At the bow of a sea-going craft, a sloping conveyor rail ends just above a level base rail. A piece on the starboard outer face has to join them.

Take the origin at the base rail's fore end, on its centre line, with distances aft and up.
- Both rails are 20 × 20 mm slotted aluminium, slots for M5 nuts, with outer faces in one plane.
- The conveyor rail's end is centred 18.9 aft and 22.2 up; it rises aft at 32°.
- A 3 mm plastic side sheet covers the conveyor rail's outer face and is drilled to suit this piece. Its lowest corner is 10.1 up, about 22 aft.
- Up to 210 N may act along the conveyor rail, shared with a plate on the inner faces.
- Under water in use; one a year.

One piece under water, lightly loaded: solid PETG, printed on its outer face. Two M5 screws go into each rail, so that neither can pivot. They sit 12 and 54 mm aft on the base rail, and 9 and 47 mm from the conveyor rail's end. Straps 20 mm wide join the four.

The side sheet puts the two seats 3 mm apart. The plate is 4 mm thick over the sheet and has a 3 mm pad down to the base rail, so the screws clamp it flat. The pad is 16 wide, not 20: its upper edge is then 8 mm above the centre line and 2 mm below the sheet's corner. At 20 wide it would all but touch.

The screws clamp with about 1,200 N each. Two of them at a friction of 0.2 hold 480 N along the slot, against a share of 105 N.

The part in OpenSCAD (millimetres):

```openscad
/* Conveyor foot starboard: the port foot, mirrored.
In the finished part x points to the bow and y up. Its origin is the base rail's screw 54 mm aft, on the outer face, and the part lies from z = -7 to 0.
The screws' places are given in the craft's own x and z, where the base rail's fore end is at x = 882 and its centre line at z = 14. */

$fn = 96;

M5_HOLE = 5.5;
STRAP_WIDE = 20;
WINDOW_CORNER = 1.5;
BASE_Z = 14;
SLOPE = 32;
DRIVE_X = 226;
DRIVE_Z = 498;
RAIL_W = -54;
PLATE = 3;
eps = 0.01;

// A point given along and square to the conveyor.
function on_slope(u, w) = [
    DRIVE_X + u * cos(SLOPE) + w * sin(SLOPE),
    DRIVE_Z - u * sin(SLOPE) + w * cos(SLOPE)
];

CONVEYOR_FOOT = [
    [[828, BASE_Z], [870, BASE_Z]],
    [on_slope(776, RAIL_W), on_slope(738, RAIL_W)]
];
THIN_PLATE = 4;

// A round-ended strap from point to point.
module strap(a, b, wide = STRAP_WIDE) {
    hull()
        for (p = [a, b])
            translate(p) circle(d = wide);
}

// A closed ring of straps around a convex outline, with a round-cornered window.
module strap_ring(points, wide = STRAP_WIDE) {
    difference() {
        offset(r = wide / 2) polygon(points);
        offset(r = WINDOW_CORNER)
            offset(delta = -wide / 2 - WINDOW_CORNER)
                polygon(points);
    }
}

// A plate over two members, with its outer face at z = 0 and its first screw at the origin; a pad reaches the first member, which lies further in by step.
module joint_plate(screws, thick, step = 0) {
    origin = screws[0][0];
    first = [for (p = screws[0]) p - origin];
    second = [for (p = screws[1]) p - origin];

    difference() {
        union() {
            translate([0, 0, -thick])
                linear_extrude(thick)
                    strap_ring(concat(first, second));
            if (step > 0)
                translate([0, 0, -thick - step])
                    linear_extrude(thick + step)
                        strap(first[0], first[1], STRAP_WIDE - 4);
        }
        for (p = concat(first, second))
            translate([p[0], p[1], -thick - step - eps])
                cylinder(d = M5_HOLE, h = thick + step + 2 * eps);
    }
}

joint_plate(CONVEYOR_FOOT, THIN_PLATE, PLATE);
```
